Twelve alternating poles are written into a rotor ring of 52.1 to 52.3 mm bore by an 18 mm long core, and this part is its middle 6 mm, between two end packs round which the wires bend. It sits on a 27.9 mm hub, whose 3 mm wide key stands out to 15.15 mm from the axis and must set a pole within 1 degree; every 30 degrees, midway between poles, a pulse bundle 3.7 mm wide runs straight through from radius 19.5 to 24.5 mm, with a 0.8 mm sense winding at radius 18 mm. Each bundle carries 48 kA for 0.24 ms at up to 800 V, resin is cast round it and ground flush with the poles, and pulling the rotor off loads this pack with 110 N. We build 60 a year, with 1,500 euros for all the fixture's dedicated tooling.

In 0.24 ms a solid core would carry flux only in its skin. This part is therefore 12 sheets of 0.5 mm electrical steel, bonded, since welds across them would join them electrically. That makes 12 × 60 = 720 sheets a year; laser cutting needs no punching tool. Cut to the finished 52 mm, the sheets would have nothing to spare for the grinding after the resin is cast, though their play on the hub can set them 0.05 mm off centre. They are therefore cut to 52.4 mm, which leaves 0.2 mm all round to grind off, and 0.15 mm on the low side of a core that sits off centre. The end packs' designer is asked for the same 52.4 mm, since all three packs are ground together.

The slots are 4.2 mm wide, 0.5 mm more than the bundle, for the epoxy powder that insulates them and for resin. This leaves pole faces of 9.4 mm once they are ground, 69% of the pitch. Each slot's round root starts at radius 17.3 mm, just under the sense wire, and its walls are parallel from 19.4 mm, just inside the pulse bundle.

Below the slots 3.3 mm of steel remains. That is more than half of the tooth's narrowest 5.8 mm, and each tooth's flux splits two ways. The keyway lies under a tooth, where it thins this ring least: 2.7 mm remains between it and the slot on either side. Its 3.1 mm width lets the core turn 0.05 / 14 rad = 0.2 degrees either way. The bond in the 28 mm bore sees 110 / (π × 28 × 6) = 0.2 MPa.

The model, in OpenSCAD:

```openscad
// Core stack. Twelve bonded sheets of 0.5, with one open slot for each pole, and a keyway under one tooth.

$fn = 96;

POLES = 12;
HEAD_D = 52;             // ground, after the resin is cast
CAST_D = HEAD_D + 0.4;   // as the sheets are cut
POLE_PITCH = 360 / POLES;
LAYER_H = 6;
CORE_BORE = 28;
SLOT_W = 4.2;
SLOT_ROOT = 17.3;
KEY_W = 3;
KEY_PLAY = 0.1;
KEYWAY_DEPTH = 1.4;

// Round at the root, open through the rim
module pole_slot() {
    hull() {
        translate([SLOT_ROOT + SLOT_W / 2, 0]) circle(d = SLOT_W);
        translate([HEAD_D / 2 + SLOT_W, 0]) circle(d = SLOT_W);
    }
}

linear_extrude(height = LAYER_H)
    difference() {
        circle(d = CAST_D);
        circle(d = CORE_BORE);
        for (i = [0 : POLES - 1])
            rotate((i + 0.5) * POLE_PITCH) pole_slot();
        translate([0, CORE_BORE / 2])
            square([KEY_W + KEY_PLAY, 2 * KEYWAY_DEPTH], center = true);
    }
```
